A service panel is held open by a flat stay, 3 mm thick. At each end the stay runs on a shoulder screw with a 12 mm shoulder and an M10 thread 20 long. We need an anchor for these screws, one design for both ends.

Measure from the screw's axis and the stay's middle plane:

- At the fixed end, the stand's wall is parallel to the stay, 28 from its middle plane. A friction washer 1.5 thick lies between stay and anchor.
- At the moving end, the panel's inner face is parallel to the screw's axis and 18 from it. The anchor's face must end 2 short of the stay's middle plane.

Wall and panel are 12.7 mm polypropylene, and their outer faces must stay whole. The open panel weighs 5.1 kg, with its centre 411 out from the hinge; the stay pulls 183 from the hinge, so with 5.1 x 9.81 x 411 / 183 = 112 N. A spring also pulls the fixed screw with 300 N. Drips of deionised water are possible. Yearly need: 300.

A thread 20 long would break through a 12.7 mm sheet, so the screw needs a block on the inside. Polypropylene can be hot-gas welded to wall and panel without piercing either.

The block is 36 x 36 x 25 with an M10 thread through its middle. The 25 fills the space at the wall: 28, less half the stay and the washer. The 36 puts the axis 18 from every side, so the same block stands on its square face at the wall and on an edge face at the panel.

All 20 mm of the screw's thread engage, two diameters, which suits a soft plastic under a lasting pull. Round the thread 13 mm of material remain. The stay's 112 N acts 28 from the wall and bends the block's foot with 112 x 28 / 7,750 = 0.4 MPa.

Squares sawn from 25 mm strip, drilled and tapped right through, need no mould.

The model, in CadQuery:

```python
"""Stay block.

z is the screw's axis, and z = 0 is a square face of the block, not the stay's middle plane.
That plane lies 3 outside the block's near face at the wall, and 2 outside it at the panel.
"""

import cadquery as cq

STAY_BLOCK = 36
STAY_BLOCK_T = 25
STAY_THREAD = (10, 20)

result = (
    cq.Workplane("XY")
    .rect(STAY_BLOCK, STAY_BLOCK)
    .circle(STAY_THREAD[0] / 2)
    .extrude(STAY_BLOCK_T)
)
```
